- Job: joins a torque motor's rotor to a hollow shaft, and carries a sensor or a slip ring at its outer end.
- Datum: the shaft's end face, z = 0, z outward.
- Shaft end: 74.97 mm outside, 46 mm bore. It has six M6 threads, 16 mm deep, on a 60 mm circle at 30°, 90° and so on, and a 6 mm dowel at 0° that stands out 8 mm.
- Rotor: 100 mm bore, six M6 screws on a 120 mm circle at 30°, 90° and so on. A 2 mm washer lies under it, with its lower face at z = 12. The air gap is only 1 mm.
- Outer end, at z = 64: takes either a sensor hub with a 75 mm socket 5 mm deep, or a slip ring flange 74 mm across whose 45.8 mm body passes inside. Both use M6 screws on a 60 mm circle: the sensor hub six, at 0°, 60° and so on, and the slip ring three, at 60°, 180° and 300°.
- Torque: 100 N m peak, both ways.
- 48 a year, indoors.

With a 1 mm air gap, everything must be centred on the shaft. So the hub is turned from C45, with all its diameters about one axis. A skirt 5 mm long slips over the shaft's end, a 99.97 mm boss centres the rotor, and a 74.97 mm step at the far end repeats the shaft's end for the sensor hub.

Friction carries the torque. At the 30 mm screw radius, 100 N m is 3.3 kN; with a friction of 0.15 that needs 22 kN of clamping, or 3.7 kN from each of six M6 screws. They give more than twice that. The dowel's hole is 6.1 mm, so it only clocks the hub.

The screws' heads sink 24 mm, which leaves a 40 mm grip, and M6 x 50 screws reach 10 mm into the shaft. The outer end's six threads stand half a step round, between these counterbores.

A flange 136 mm across and 12 thick takes the rotor's screws in through threads.

The model, in FreeCAD:

```python
"""Pitch rotor hub."""

import FreeCAD as App
import Part
from FreeCAD import Vector
from math import cos, radians, sin, tan

LEAD_IN = 0.5  # chamfer on turned and milled edges
ROOT = 0.4  # radius in turned corners
SLIP = 0.03  # play of a pilot, off the shaft
DOWEL_PLAY = 0.1  # in the piece that a dowel only clocks

hollow = 46
pilot = (75, 5)  # the shaft's end: diameter, length in the hub
motor = (230, 170, 50, 64, 100, 8)  # outside, air gap, stack, length, the rotor's bore, the rotor's web
hub = (136, 12, 90, 64)  # flange diameter, flange thickness, skirt diameter, length
grips = (40, 40)  # of the hub's and the stator's screws
# each: thread, circle, count
hub_screws = (6, 60, 6)
rotor_screws = (6, 120, 6)

HUB_DOWEL_D = 6
METRIC = {6: (1, 6.6, 11, 10, 5)}
POINT = 140  # degrees at a drill's tip
UP = Vector(0, 0, 1)
DOWN = Vector(0, 0, -1)


def circle_of(diameter, count, z=0, start=None):
    """Places on a circle, half a step off the x axis unless start gives the angle."""
    first = 180 / count if start is None else start
    angles = [radians(first + 360 * k / count) for k in range(count)]
    return [Vector(diameter / 2 * cos(a), diameter / 2 * sin(a), z) for a in angles]


def section(corners, chamfers=LEAD_IN, roots=ROOT):
    """Half a section (radius, z) for a revolve, with square corners, counterclockwise. Outer corners are chamfered and inner ones rounded."""
    points = [Vector(r, 0, z) for r, z in corners]
    edges = []
    first = last = None
    for k, here in enumerate(points):
        back = (points[k - 1] - here).normalize()
        ahead = (points[(k + 1) % len(points)] - here).normalize()
        outer = back.cross(ahead).y > 0
        size = chamfers if outer else roots
        start, end = here + back * size, here + ahead * size
        if last is None:
            first = start
        else:
            edges.append(Part.LineSegment(last, start).toShape())
        if outer:
            edges.append(Part.LineSegment(start, end).toShape())
        else:
            middle = here + (back + ahead) * (size * (1 - cos(radians(45))))
            edges.append(Part.Arc(start, middle, end).toShape())
        last = end
    edges.append(Part.LineSegment(last, first).toShape())
    return Part.Face(Part.Wire(edges))


def drill_tip(r, place, direction):
    return Part.makeCone(r, 0, r / tan(radians(POINT / 2)), place, direction)


flange, thick, skirt, length = hub
boss = (motor[4] - SLIP) / 2
step, pilot_r = length - pilot[1] - 1, (pilot[0] - SLIP) / 2  # a pitch hub repeats the shaft's end, for the grating hub

profile = [
    # its bore and the skirt that is piloted on the shaft
    (hollow / 2, 0), (pilot[0] / 2, 0), (pilot[0] / 2, -pilot[1]), (skirt / 2, -pilot[1]),
    (skirt / 2, 0), (flange / 2, 0), (flange / 2, thick), (boss, thick),
    (boss, step), (pilot_r, step), (pilot_r, length), (hollow / 2, length),
]

HALF_STEP = 180 / hub_screws[2]  # from a pitch hub's own screws to those of what it carries

holes = []

# shaft screws
thread, circle, count = hub_screws
counterbore = length - grips[0]
for p in circle_of(circle, count, length + 1):
    holes.append(Part.makeCylinder(METRIC[thread][1] / 2, length + 2, p, DOWN))
    holes.append(Part.makeCylinder(METRIC[thread][2] / 2, counterbore + 1, p, DOWN))

# rotor screws
for p in circle_of(rotor_screws[1], rotor_screws[2], thick + 1):
    holes.append(Part.makeCylinder(rotor_screws[0] / 2, thick + 2, p, DOWN))

# dowel's socket
socket_r, socket_depth = (HUB_DOWEL_D + DOWEL_PLAY) / 2, 9
for p in circle_of(circle, 1, 0, 0):
    holes.append(Part.makeCylinder(socket_r, socket_depth + 1, p - UP, UP))
    holes.append(drill_tip(socket_r, p + UP * socket_depth, UP))

# end screws
pitch = METRIC[thread][0]
tap_r, tap_depth = (thread - pitch) / 2, 14
drilled = tap_depth + 3 * pitch
for p in circle_of(circle, count, length, 180 / count + HALF_STEP):
    holes.append(Part.makeCylinder(thread / 2, tap_depth + 1, p + UP, DOWN))
    holes.append(Part.makeCylinder(tap_r, drilled + 1, p + UP, DOWN))
    holes.append(drill_tip(tap_r, p + DOWN * drilled, DOWN))

piece = section(profile).revolve(Vector(0, 0, 0), UP, 360)
for hole in holes:
    piece = piece.cut(hole)

result = piece.removeSplitter()
Part.show(result)
```
